Design the cover that closes the battery bay in the underside of a floor robot, 200,000 a year; the owner opens it with an ordinary screwdriver, it carries a 200 g lithium pack on a foam pad, and it must not feed a fire. From the robot's centre and the floor (x right, y forward, z up), the opening spans x −30.3 to 56.3 and y 35.7 to 110.3, with its seat at z 12.4 and the belly at z 10, rising toward the front; a 49 mm caster socket at (0, 120) cuts into it. The chassis offers holes for 2.9 mm screws with 5.5 mm heads at (43.5, 41) and (−17.5, 41), each in a 9.2 mm recess 1.8 deep, ribs with top edges at z 22 beside the front edge at x 42 and the left edge at y 99, and a shallow notch at the rear edge from x 6.7 to 19.3, out to y 33.3 and up to z 11.25, right beside the main brush's guard, which the owner unclips by hand; a rating label of 78 × 43 mm goes on the outside.

Because it closes a lithium pack, the hatch is moulded in flame-rated ABS. It follows the belly and is 2.4 mm thick, or 1.9 mm under the label. Toward the front the belly rises and would thin it to almost nothing, so a plate of 1.2 mm is kept there. With a square edge, this plate would stand up to 0.9 mm below the belly at the front right corner and face forward, where a door sill could catch it. So its edge has a 30° bevel from x 41.5 and round that corner, which starts level with the belly. The rim thins to 0.3 mm at the corner, where it lies against the seat, and to 0.8 mm under the end of the front hook. The front edge is cut away in an arc round the caster socket.

Two snap hooks, 8 mm wide, hold the front and left edges on the chassis ribs. Their catches slope at 30°, so they let go at a firm pull. That leaves only two screws to undo. The screw heads sit in 6.2 mm wells, 0.3 mm below the surface, and raised pads inside keep 1.5 mm of plastic under them.

A 12 mm lip at the rear edge gives a fingernail its hold, once the brush guard is off. The label lies in a seat 0.5 mm deep, where the floor does not rub its edges.

CAD program (CadQuery, mm):

```python
"""Battery hatch."""

import math
import cadquery as cq

SLIGHT = 0.55
BIG = {"d": 2.9, "length": 9.5, "head": 5.5, "high": 2.4, "pilot": 2.3, "clear": 3.3, "boss": 5.8, "sink": 6.2}  # ST2.9 x 9.5
HOOK_T = 1.3
HOOK_W = 8
BARB = 0.75
LEAD_IN = 30
Z_BELLY = 10
RAMP_Y, RAMP_R, RAMP_ANGLE = -25, 133, 10.5  # the belly rises toward the front to climb thresholds
CASTER_Y = 120
SOCKET_D = 49
GUARD_Y = 33.2
HATCH_X, HATCH_Y, Z_HATCH, HATCH_SCREWS, HATCH_HOOKS = (-30, 56), (36, 110), 12.4, [(43.5, 41), (-17.5, 41)], [((42, 110), 90), ((-30, 99), 180)]
HATCH_LIP_W, HATCH_LIP_T = 12, 1.2
Z_HATCH_CATCH = 22
HATCH_SLOPE = 30


def sin(angle):
    return math.sin(math.radians(angle))


def cos(angle):
    return math.cos(math.radians(angle))


def tan(angle):
    return math.tan(math.radians(angle))


def block(x0, x1, y0, y1, z0, z1):
    return cq.Workplane("XY").box(x1 - x0, y1 - y0, z1 - z0, centered=False).translate((x0, y0, z0))


def cylinders(d, points, z0, z1):
    return cq.Workplane("XY", origin=(0, 0, z0)).pushPoints(points).circle(d / 2).extrude(z1 - z0)


def hook(at, angle, root, catch, slope=0, thick=HOOK_T, reach=BARB):
    """A snap hook that stands on z = root; its barb points along the angle and catches at z = catch."""
    tip = catch + reach * tan(slope)
    end = tip + 0.5 + (reach + 0.5) / tan(LEAD_IN)
    stem = (
        cq.Workplane("XY", origin=(-thick / 2, 0, root))
        .rect(thick, HOOK_W)
        .extrude(end + 0.1 - root, taper=SLIGHT)
    )
    barb = (
        cq.Workplane("XZ")
        .polyline([(-0.5, catch - 0.5 * tan(slope)), (reach, tip), (reach, tip + 0.5), (-0.5, end)])
        .close()
        .extrude(HOOK_W / 2 - 0.5, both=True)
    )
    return stem.union(barb).rotate((0, 0, 0), (0, 0, 1), angle).translate((*at, 0))


def belly_ramp():
    """The space above the rising belly, turned about an upright axis."""
    z, r = Z_BELLY - 0.2, 150
    start = RAMP_R - r * tan(RAMP_ANGLE / 2)
    middle, end = [(start + r * sin(a), z + r * (1 - cos(a))) for a in (RAMP_ANGLE / 2, RAMP_ANGLE)]
    return (
        cq.Workplane("XZ", origin=(0, RAMP_Y, 0))
        .moveTo(0, z)
        .lineTo(start, z)
        .threePointArc(middle, end)
        .lineTo(end[0], 40)
        .lineTo(0, 40)
        .close()
        .revolve(360, (0, 0, 0), (0, 1, 0))
    )


def hatch_lip():
    """A nail lifts the hatch by this, once the brush guard is off."""
    middle, half = sum(HATCH_X) / 2, HATCH_LIP_W / 2
    return block(middle - half, middle + half, GUARD_Y + 0.4, HATCH_Y[0] + 0.5, Z_BELLY, Z_BELLY + HATCH_LIP_T)


def make_hatch():
    hatch = (
        block(*HATCH_X, *HATCH_Y, Z_BELLY, Z_HATCH)
        .edges("|Z")
        .fillet(3)
        .cut(cylinders(SOCKET_D + 0.4, [(0, CASTER_Y)], Z_BELLY - 1, Z_HATCH + 1))
        .intersect(belly_ramp())
    )
    # where the belly rises, it keeps its wall; a bevel of 30 degrees leads a sill under it
    corner = (
        cq.Workplane("XY", origin=(HATCH_X[1] - 13.05, HATCH_Y[1] - 9.05, Z_HATCH - 0.3))
        .placeSketch(cq.Sketch().rect(25.9, 17.9).vertices().fillet(3))
        .extrude(-0.9, taper=60)
    )
    hatch = hatch.union(corner)
    hatch = hatch.union(cylinders(BIG["sink"] + 2.6, HATCH_SCREWS, Z_HATCH, Z_HATCH + 1.8))
    hatch = hatch.cut(cylinders(BIG["sink"], HATCH_SCREWS, Z_BELLY, Z_HATCH + 0.3))
    hatch = hatch.cut(cylinders(BIG["clear"], HATCH_SCREWS, Z_HATCH, Z_HATCH + 2))
    # seat of the rating label
    label = block(HATCH_X[0] + 3.5, HATCH_X[1] - 3.5, 46.5, 91, Z_BELLY, Z_BELLY + 0.5).edges("|Z").fillet(2)
    hatch = hatch.cut(label).union(hatch_lip())
    for p, a in HATCH_HOOKS:
        hatch = hatch.union(hook(p, a, Z_HATCH, Z_HATCH_CATCH + 0.03, HATCH_SLOPE))
    return hatch


result = make_hatch()
```
